Carry both side motors of a 70 g toy quadcopter and fend walls off their propellers. Datum: the floor under the nose rotor's axis; x aft, y right, z up.

- Motors: 8.5 × 16 mm, shafts up, at (60.5, ±52.5), front faces at z 26.3, 0.3 N lift each. Propellers: 55 mm, at z 33.5.
- Motor caps: 10.4 mm across, meeting the seats at z 13.7. Three ears hook at z 16.2, at 60°, 180° and 300° from the lead exit.
- Leads: two of 0.8 mm per motor, entering the cabin at (41, ±16), z 44.
- Cabin flanks: hollowed to 41 mm radius about the motor axes, open from x 36.4 to 46.7 above z 34, and from x 36.3 to 38.7 above z 31.3.
- Belly: screw tubes at (43.4, ±8.5), recessed to z 33.2, and at (33, ±15.5), top z 34, with body bosses above at z 35.6. Screws 1.7 × 6 mm, undersides of the heads at z 32.1 in the first pair and z 33.1 in the second.
- Circuit board underside: z 41.2.

Width limit 200 mm. Falls from 1 m. 100,000 a year.

Both motors hang well outside the cabin, so I make one piece that runs through it, and no bending has to pass into the flanks. It is injection moulded in PP, which bends in a fall where a stiffer plastic would crack.

Two spars 1.9 mm thick cross under the board. Lift bends them by 0.3 N × 44 mm = 13 N·mm. Even the rear one alone, 5.5 mm deep in the middle, sees about 1.4 MPa.

Each ring is a channel open below, with 0.75 mm walls (the outer one swells to 1.1 mm at its bulge and thins to 0.6 mm at the rim), 60 mm inside and 74 mm outside. That keeps a wall 9.6 mm from the blade tips. It rises toward the cabin into a hollow root.

Three spokes hold each motor pod. Four crush ribs, 8.41 mm apart, grip the 8.5 mm can, so its fit does not hang on the drafted bore. The inboard spoke is wider below and grooved for the leads. Two bosses take screws from below, and two 1.6 mm eyes fill the gap between the body's tubes and bosses.

CAD program (CadQuery, mm):

```python
"""Guard frame."""

from math import copysign, cos, radians, sin, sqrt, tan
import cadquery as cq

SIDE_X = 60.5
SIDE_Y = 52.5
SIDE_Z = 27.2
WALL = 0.75
DRAFT, ROUND_DRAFT = tan(radians(0.6)), tan(radians(1))  # on ribs, and on bores and bosses
WAIST_R = 41  # the cabin's flanks are hollowed round the side rotors
CAN_D = 8.5
LEAD_WAY, PAIR_WAY, GROOVE_DEPTH = 1, 1.8, 2.55  # width for leads one above the other, and side by side
KEEPER_GAP, KEEPER_LENGTH, KEEPER_DROP = 0.64, 2, 2.1  # leads snap past pairs of beads, this far under a groove's roof
SPOKE_KEEPERS = (12, 18.5, 27)
PAIR_WAY_END = 10
POD_R, POD_LENGTH, POD_LIP, POD_MOUTH = 5.2, 13.5, 0.9, 5.7
POD_BORE, CRUSH_RIB = CAN_D - 0.09, 0.7  # between the four crush ribs that grip the can, and their width
LATCHES = (60, 180, 300)  # from the lead slit
BARB_WIDTH, BARB_PROUD, BARB_TOP = 1.9, 0.45, 2.5  # BARB_TOP: above the pod's rim
DOT_D, DOT_HEIGHT = 0.9, 0.25  # one dot on the side propellers and their mounts
RING_IN, RING_OUT, RING_RIM, RING_BULGE, RING_INNER_RIM = 30, 37.1, 24.8, 27.5, 26.6
RING_TOP, RING_RISE = 34, 8.6  # it rises toward the cabin
SIDE_SPOKE_TURN = 114
SIDE_SPOKE = ([(4.6, 24.2), (15, 26.4), (30.6, 27.9)], [(4.6, 18.8), (15, 22), (30.6, 24)])  # r, z of the upper and lower edge
SPOKE, LEAD_SPOKE = 1.6, 3.2
ROOT_SLOPE = [(17.5, 21), (35.2, 39.4), (44.2, 53.2)]  # x, z from the side
ROOT_BACK = [(48.4, 53.2), (52, 41), (52.3, 21)]
ROOT_FRONT, ROOT_HOLLOW, ROOT_EDGE = 151.5, 36.6, 0.9
ROOT_FACE = [(34.5, RING_RIM + 0.3), (37.3, 55)]  # r, z
LEAD_RISE_R, LEAD_ENTRY_TURN, LEAD_ENTRY_Z = 38.2, 118, 44.4  # where the side leads rise in the root and enter the cabin
FRONT_SPAR_X, REAR_SPAR_X, SPAR_THICK, SPAR_WEB = 37.5, 45.6, 1.9, 1.4  # the webs carry them on through root and ring
SPAR_TOP, SPAR_PARTING, SILL_Z = 39.7, 34.5, 34
FRONT_SPAR = [(10, 29.4), (15, 31.5), (22, 31.5), (22, SPAR_TOP)]  # y, z of one end
REAR_SPAR = [(18, SILL_Z + 0.2), (18, 49), (12.9, SPAR_TOP)]
EYE, EYE_D, EYE_THICK = (33, 15.5), 5.4, 1.6  # a case screw passes through each eye
SCREW_LENGTH = 6
PILOT = 1.35
CLEARANCE = 1.9
BOSS_D = 3.5
SPIGOT = 0.5
GUARD_SCREWS = [(43.4, side * 8.5, 32.1, 33.7, 33.7 - SPIGOT) for side in (-1, 1)]  # x, y, z under the head, top of the body's tube, foot of the rear spar's boss
PILOT_SPARE = 0.6  # past a screw's tip


def outline(plane, *runs):
    """The wire through runs of points, closed by straight lines. A list is straight, a tuple of three an arc."""
    end = runs[0][0]
    path = plane.moveTo(*end)
    for run in runs:
        if run[0] != end:
            path = path.lineTo(*run[0])
        if isinstance(run, list):
            for point in run[1:]:
                path = path.lineTo(*point)
        else:
            path = path.threePointArc(run[1], run[2])
        end = run[-1]
    return path.close()


def turned(points):
    """A ring or body about z, from its (r, z)."""
    return cq.Workplane("XZ").polyline(points).close().revolve(360, (0, 0, 0), (0, 1, 0))


def swung(solid, angle):
    """Turned about z."""
    return solid.rotate((0, 0, 0), (0, 0, 1), angle)


def across(width, *runs):
    """A side view (x, z) drawn out across the aircraft."""
    return outline(cq.Workplane("XZ", origin=(0, width / 2, 0)), *runs).extrude(width)


def plate(thick, z0, z1, x0, x1):
    """An upright plate along x, `thick` at z0 and thinner toward z1."""
    top = thick / 2 - DRAFT * abs(z1 - z0)
    points = [(-thick / 2, z0), (thick / 2, z0), (top, z1), (-top, z1)]
    return cq.Workplane("YZ", origin=(x0, 0, 0)).polyline(points).close().extrude(x1 - x0)


def post(x, y, d, z0, z1, draft=ROUND_DRAFT):
    """A pin or boss, `d` across at z0, that widens toward z1 by its draft."""
    high = abs(z1 - z0)
    foot, way = cq.Vector(x, y, z0), cq.Vector(0, 0, copysign(1, z1 - z0))
    if draft:
        solid = cq.Solid.makeCone(d / 2, d / 2 + draft * high, high, foot, way)
    else:
        solid = cq.Solid.makeCylinder(d / 2, high, foot, way)
    return cq.Workplane(obj=solid)


def block(x, y, length, width, z0, z1, draft=DRAFT):
    """A rib or pad, length x width at z0, that widens toward z1 by its draft."""
    grow = draft * abs(z1 - z0)
    return (
        cq.Workplane("XY", origin=(x, y, z0))
        .rect(length, width)
        .workplane(offset=z1 - z0)
        .rect(length + 2 * grow, width + 2 * grow)
        .loft(ruled=True)
    )


def sector(a0, a1, radius, z0, z1):
    """A wedge about z, from angle a0 to a1 at z0, that widens toward z1 by its draft."""
    middle, half = radians((a0 + a1) / 2), radians((a1 - a0) / 2)
    back = ROUND_DRAFT * abs(z1 - z0) / sin(half)
    corners = [cq.Vector(radius * cos(radians(a)), radius * sin(radians(a)), z0) for a in (a0, a1)]
    wire = cq.Wire.makePolygon([cq.Vector(0, 0, z0), *corners], close=True)
    lean = cq.Vector(-back * cos(middle), -back * sin(middle), z1 - z0)
    return cq.Workplane(obj=cq.Solid.extrudeLinear(wire, [], lean))


def raised(points, dz):
    return [(x, z + dz) for x, z in points]


def barb(rim):
    """A catch for the cap, on a pod whose rim lies at z = rim."""
    top, tip = rim + BARB_TOP, POD_R + BARB_PROUD
    return across(BARB_WIDTH, [(POD_R - 0.4, top), (tip, top), (tip, top - 0.4), (POD_R - 0.4, rim + 0.1)])


def motor_seat(rim, end):
    """The tapered bore for the can, with a lead-in at the rim and crush ribs."""
    r = POD_BORE / 2
    rib = turned([(r + 0.6, rim + 0.1), (r, rim + 1.3), (r, end + 0.5), (r + 0.6, end + 0.5)])
    rib = rib.intersect(block(r, 0, 2, CRUSH_RIB, rim - 1, end + 1))
    bore = turned([(0, rim - 1), (r + 0.42, rim - 1), (r + 0.42, rim - 0.1), (r + 0.24, rim + 0.4), (r + 0.1, end), (0, end)])
    for angle in range(45, 360, 90):
        bore = bore.cut(swung(rib, angle))
    return bore


def spoke(edges, thick):
    upper, lower = edges
    return across(5, tuple(upper), tuple(lower[::-1])).intersect(plate(thick + 0.1, lower[0][1] - 1, upper[-1][1] + 1, 0, 40))


def under_spoke(edges, r):
    """The height of a spoke's lower edge."""
    arc = cq.Edge.makeThreePointArc(*[cq.Vector(*point) for point in edges[1]])
    x, z, _ = arc.arcCenter().toTuple()
    return z + copysign(sqrt(arc.radius() ** 2 - (r - x) ** 2), edges[1][0][1] - z)


def keepers(x, roof, slope=0.0):
    """A pair of beads under a groove's roof."""
    tip, start = KEEPER_GAP / 2, -KEEPER_LENGTH / 2
    corners = [cq.Vector(start, y, z) for y, z in ((tip, 0), (tip + 0.5, -0.6), (tip + 0.5, 0.6))]
    wire = cq.Wire.makePolygon(corners, close=True)
    bead = cq.Solid.extrudeLinear(wire, [], cq.Vector(KEEPER_LENGTH, 0, KEEPER_LENGTH * slope))
    return cq.Workplane(obj=bead).mirror("XZ", union=True).translate((x, 0, roof - KEEPER_DROP - slope * KEEPER_LENGTH / 2))


def lead_channel(edges, reach):
    """The slit up the pod and the groove under the spoke."""
    roof = raised(edges[1], GROOVE_DEPTH)
    floor, (end, top) = roof[0][1] - 14, roof[-1]
    channel = (
        plate(LEAD_WAY + 0.4, floor - 1, floor + 25, 0, reach)
        .union(plate(PAIR_WAY + 0.3, floor - 1, floor + 24, 1, PAIR_WAY_END))
        .intersect(across(5, tuple(roof), [(end + 4, top), (end + 9, top + 3), (end + 9, floor), (3, floor), (3, roof[0][1])]))
    )
    for r in SPOKE_KEEPERS:
        channel = channel.cut(keepers(r, under_spoke(edges, r) + GROOVE_DEPTH, under_spoke(edges, r + 0.5) - under_spoke(edges, r - 0.5)))
    return channel


def dot(x, z):
    """A mark that stands down from the face at z."""
    return post(x, 0, DOT_D - 0.2, z - DOT_HEIGHT, z + 0.3, 0.25)


def motor_mount(face):
    """The pod with its face at z = face, three spokes and the catches. The lead spoke is stepped."""
    edges = SIDE_SPOKE
    rim = face - POD_LENGTH
    mount = turned([(0, rim), (POD_R, rim), (POD_R + 0.08, edges[1][0][1] + 0.4), (POD_R - 0.04, face), (0, face)])
    for angle in (120, 240):
        mount = mount.union(swung(spoke(edges, SPOKE), angle))
    mount = mount.union(spoke((edges[0], raised(edges[1], 1)), SPOKE))
    mount = mount.union(spoke((raised(edges[1], GROOVE_DEPTH + WALL), edges[1]), LEAD_SPOKE))
    for angle in LATCHES:
        mount = mount.union(swung(barb(rim), angle))
    return (
        mount.union(swung(dot(12, under_spoke(edges, 12)), 120))
        .cut(motor_seat(rim, face - POD_LIP))
        .cut(post(0, 0, POD_MOUTH, face - 2, face + 1, 0))
    )


def ring_section(inner, outer, rim, inner_rim, bulge, top):
    """A guard ring cut across (r, z): a round crown, and an outer wall that tucks in to the rim."""
    middle, half = (inner + outer) / 2 - 0.15, (outer - inner) / 2 - 0.3
    return outline(
        cq.Workplane("XZ"),
        [(middle, rim), (middle - 0.5, inner_rim), (inner, inner_rim), (middle - half, top - half)],
        ((middle - half, top - half), (middle, top), (middle + half, top - half)),
        [(middle + half, top - half), (outer, bulge)],
        ((outer, bulge), (outer - 0.12, (rim + bulge) / 2), (outer - 0.45, rim)),
    )


def groove_section(inner, outer, rim, top, wall):
    """The hollow of that ring, open below."""
    middle, half = (inner + outer) / 2 - 0.15, (outer - inner) / 2 - 0.3 - wall
    return outline(
        cq.Workplane("XZ"),
        [(middle - half - 0.12, rim - 0.5)],
        ((middle - half, top - wall - half), (middle, top - wall), (middle + half, top - wall - half)),
        [(middle + half + 0.14, rim - 0.5)],
    )


def pilot(x, y, mouth, head, length=SCREW_LENGTH):
    """The tapered hole for a screw that has its head at z = head and enters at z = mouth."""
    return post(x, y, PILOT - 0.06, head + length + PILOT_SPARE, mouth - 0.5, DRAFT)


def guard_ring(section):
    """Even round the outer half, and rising toward the cabin over the inner half."""
    even = section(RING_TOP).revolve(180, (0, 0, 0), (0, -1, 0))
    wires = [
        section(RING_TOP + RING_RISE * sin(radians(angle)) ** 2).val().moved(cq.Location(cq.Vector(0, 0, 0), cq.Vector(0, 0, 1), angle))
        for angle in range(0, 181, 10)
    ]
    return even.union(cq.Workplane(obj=cq.Solid.makeLoft(wires)))


def guard_root(inset=0.0):
    """The wedge that lies against the cabin, or its hollow."""
    (r0, z0), (r1, z1) = ROOT_FACE
    side_view = outline(cq.Workplane("XZ", origin=(-SIDE_X, 0, 0)), tuple(ROOT_SLOPE), ROOT_BACK)
    if inset:
        root = side_view.offset2D(-inset, "intersection").extrude(-50)
    else:
        root = side_view.extrude(-50).edges("|Y and >Z").fillet(1.5)
    foot = z0 - inset
    root = root.intersect(
        turned([(ROOT_HOLLOW if inset else r0, foot), (r1 + inset, z1), (WAIST_R - 0.5 - inset, z1), (WAIST_R - 0.03 - 0.6 * inset, foot)])
    ).intersect(sector(90, ROOT_FRONT - 6 * inset, 60, z1 + 1, 20))
    if not inset:
        root = (
            root.faces("%CONE")
            .faces(cq.selectors.NearestToPointSelector((0, 0, RING_TOP)))
            .edges()
            .filter(lambda edge: edge.Center().z > z0 + 1)
            .fillet(ROOT_EDGE)
        )
    return root


SPARS = ((FRONT_SPAR_X, FRONT_SPAR), (REAR_SPAR_X, REAR_SPAR))


def spar(x, half):
    """Runs across the cabin from root to root."""
    t = SPAR_THICK / 2
    flank = [(t - DRAFT * abs(z - SPAR_PARTING), z) for z in (25, SPAR_PARTING, 55)]
    beam = cq.Workplane("YZ", origin=(x - 2, 0, 0)).polyline(half + [(-y, z) for y, z in half[::-1]]).close().extrude(4)
    beam = beam.intersect(across(50, [(x + u, z) for u, z in flank] + [(x - u, z) for u, z in flank[::-1]]))
    for side in (-1, 1):
        beam = beam.cut(post(SIDE_X, side * SIDE_Y, 2 * WAIST_R - 1.5, 20, 56, 0))
    return beam


def spar_webs():
    """Carry each spar on through the hollows of the left root and ring."""
    front, rear = [
        block(x - SIDE_X, SIDE_Y - 23, SPAR_WEB, 22, max(half, key=lambda corner: corner[0])[1] + 0.1, 56) for x, half in SPARS
    ]
    return front.union(rear)


def under_spars(reach=WAIST_R + 1):
    """The root's inner wall is open here."""
    opening = block((FRONT_SPAR_X + REAR_SPAR_X) / 2 - SIDE_X, 30, REAR_SPAR_X - FRONT_SPAR_X + SPAR_THICK + 1.6, 30, SPAR_PARTING, 20, ROUND_DRAFT)
    return opening.intersect(post(0, 0, 2 * reach, 10, 40, 0)).cut(post(0, 0, 2 * WAIST_R - 5, 10, 40, 0))


def root_slot():
    return swung(block(WAIST_R, 0, 3.6, LEAD_WAY + 0.1, LEAD_ENTRY_Z + 1, 20), LEAD_ENTRY_TURN)


def left_guard():
    webs = spar_webs()
    guard = (
        guard_ring(lambda top: ring_section(RING_IN, RING_OUT, RING_RIM, RING_INNER_RIM, RING_BULGE, top))
        .union(guard_root())
        .union(swung(motor_mount(SIDE_Z), SIDE_SPOKE_TURN))
        .cut(guard_ring(lambda top: groove_section(RING_IN, RING_OUT, RING_RIM, top, WALL)).cut(webs))
        # The root's hollow and the way of the leads
        .cut(guard_root(WALL + 0.05).cut(webs))
        .cut(under_spars().cut(webs))
        .cut(swung(lead_channel(SIDE_SPOKE, LEAD_RISE_R), SIDE_SPOKE_TURN))
        .cut(root_slot())
    )
    return guard.translate((SIDE_X, -SIDE_Y, 0))


def frame_eye():
    """Lies between a tube of the lower body and a boss of the upper one."""
    (x, y), r = EYE, EYE_D / 2
    return (
        cq.Workplane("XY", origin=(0, 0, SILL_Z))
        .polyline([(x, y - r + 0.05), (FRONT_SPAR_X, y - r - 1.5), (FRONT_SPAR_X, y + r - 1), (x, y + r - 0.05)])
        .close()
        .extrude(EYE_THICK)
        .union(cq.Workplane("XY", origin=(x, y, SILL_Z)).circle(r).extrude(EYE_THICK))
        .cut(post(x, y, CLEARANCE, SILL_Z - 1, SILL_Z + EYE_THICK + 1, 0))
    )


def make_guard_frame():
    frame = spar(*SPARS[0]).union(spar(*SPARS[1])).union(frame_eye().mirror("XZ", union=True))
    for x, y, _, _, foot in GUARD_SCREWS:
        frame = frame.union(post(x, y, BOSS_D + 0.1, SPAR_TOP - 0.1, SPAR_PARTING))
        frame = frame.union(post(x, y, BOSS_D - 0.15, foot, SPAR_PARTING + 0.1))
    for x, y, seat, _, foot in GUARD_SCREWS:
        frame = frame.cut(pilot(x, y, foot, seat))
    guard = left_guard()
    return frame.union(guard).union(guard.mirror("XZ"))


result = make_guard_frame()
```
